This is the side wall of a belt guard, between a flat back plate and a flat front plate. Measured from the spindle's axis, the motor's axis lies 203.6 mm away, and the motor can move 8 mm further out to tension the belt. The belt runs at radii of 58 mm on the spindle and 42 mm on the motor. Pulleys reach 37.3 mm forward of the back plate, whose edge follows radii of 66 and 54 mm about the two axes, joined by tangents. The wall must keep fingers out and hold a broken 49 g belt at 6 m/s. The room is dry; 40 a year are wanted.

A broken belt carries only 0.5 x 0.049 x 6² = 0.9 J, so thin sheet holds it. The band is 1.21 mm DC01 steel, cut as a strip about 780 mm long, rolled to the loop and closed with one welded seam. A drawn cover would need a press tool, which 40 a year can't pay for.

It follows the back plate's edge and leaves 6.8 mm around the belt at the spindle and 10.8 mm at the motor. When the motor has moved out by its full 8 mm, 2.8 mm remains. The width of 40 mm puts the front plate 2.7 mm clear of the pulleys. Neither edge has a flange: one is welded to the front plate and the other meets the back plate. It is powder coated yellow after welding.

The model, in FreeCAD:

```python
"""Work guard band."""

import math
import FreeCAD as App
import Part
from FreeCAD import Vector

GUARD_T = 1.21
SMALL_PULLEY = 80
LARGE_PULLEY = 112
WORK_BELT = 710
GUARD_LARGE = 132
GUARD_SMALL = 108
GUARD_DEPTHS = (50, 40)


def sin(degrees):
    return math.sin(math.radians(degrees))


def cos(degrees):
    return math.cos(math.radians(degrees))


def belt_centres(length):
    free = length - math.pi * (SMALL_PULLEY + LARGE_PULLEY) / 2
    return (free + math.sqrt(free**2 - 2 * (LARGE_PULLEY - SMALL_PULLEY) ** 2)) / 4


def belt_loop(length, large, small):
    """Two arcs of these radii and their tangents, from the spindle at the origin to the motor along +x."""
    centres = belt_centres(length)
    lean = math.degrees(math.asin((large - small) / centres))
    a = Vector(large * sin(lean), large * cos(lean), 0)
    b = Vector(centres + small * sin(lean), small * cos(lean), 0)
    c, d = Vector(b.x, -b.y, 0), Vector(a.x, -a.y, 0)
    return Part.Wire([
        Part.LineSegment(a, b).toShape(),
        Part.Arc(b, Vector(centres + small, 0, 0), c).toShape(),
        Part.LineSegment(c, d).toShape(),
        Part.Arc(d, Vector(-large, 0, 0), a).toShape(),
    ])


def guard_outline(belt, inset=0):
    return Part.Face(belt_loop(belt, GUARD_LARGE / 2 - inset, GUARD_SMALL / 2 - inset))


belt = WORK_BELT
deep = GUARD_DEPTHS[1]

outer = guard_outline(belt).extrude(Vector(0, 0, deep))
inner = guard_outline(belt, GUARD_T).extrude(Vector(0, 0, deep))
band = outer.cut(inner)

result = band
Part.show(result)
```
